Two non-return valves in every pole of an SF6 circuit breaker use one loose plate each. The first lets gas back into the puffer while the breaker closes. The second passes gas from the puffer to the arc's heating chamber, and shuts when the arc's pressure is higher.

- Seat: flat aluminium, facing up, with sixteen 11 mm ports (1520 mm²) on a 75 mm circle round a 60 mm hub.
- Travel: 6 mm up the hub, to a stop that reaches out to at least 68 mm diameter.
- On one of the two seats, a second row of ports begins at 94 mm diameter and must stay open.
- Pressure across the first valve's shut ports: 0.5 MPa.
- There is no room for a spring. The plate must lift on a slight pressure and fall back by itself.

We need 1800 a year, for dry gas at -20 to +40 °C.

A flat ring does the whole job: it lifts with the flow and its weight shuts it. I cut it by laser from 2 mm cold-rolled stainless sheet, tumble off the burrs and lap it flat. Bare stainless has no plating that repeated landings could chip.

- **Bore 60.4 mm:** 0.2 mm of play all round the hub, and 1.8 mm of lap inside the ports.
- **Outside 89 mm:** 1.5 mm of lap beyond the ports, and still 2.5 mm short of the second row. Lifted by 6 mm, the outer edge alone opens π x 89 x 6 = 1680 mm², more than the ports.
- **Thickness 2 mm:** over an 11 mm port, 0.5 MPa bends it with 1.24 x 0.5 x 5.5²/2² = 4.7 MPa. It weighs 53 g, so 0.52 N/1520 mm² = 0.34 kPa lifts it.

Both faces are alike, so it can't be fitted upside down, and one design serves both valves.

CAD program (CadQuery, mm):

```python
"""Valve plate. Refill and transfer valves: laser-cut and lapped."""

import cadquery as cq

VALVE_HUB = 60
VALVE_T = 2
VALVE_PLATE_D = 89


def make_ring(inside, outside, length):
    """A flat ring that stands on z = 0."""
    return cq.Workplane("XY").circle(outside / 2).circle(inside / 2).extrude(length)


result = make_ring(VALVE_HUB + 0.4, VALVE_PLATE_D, VALVE_T)
```
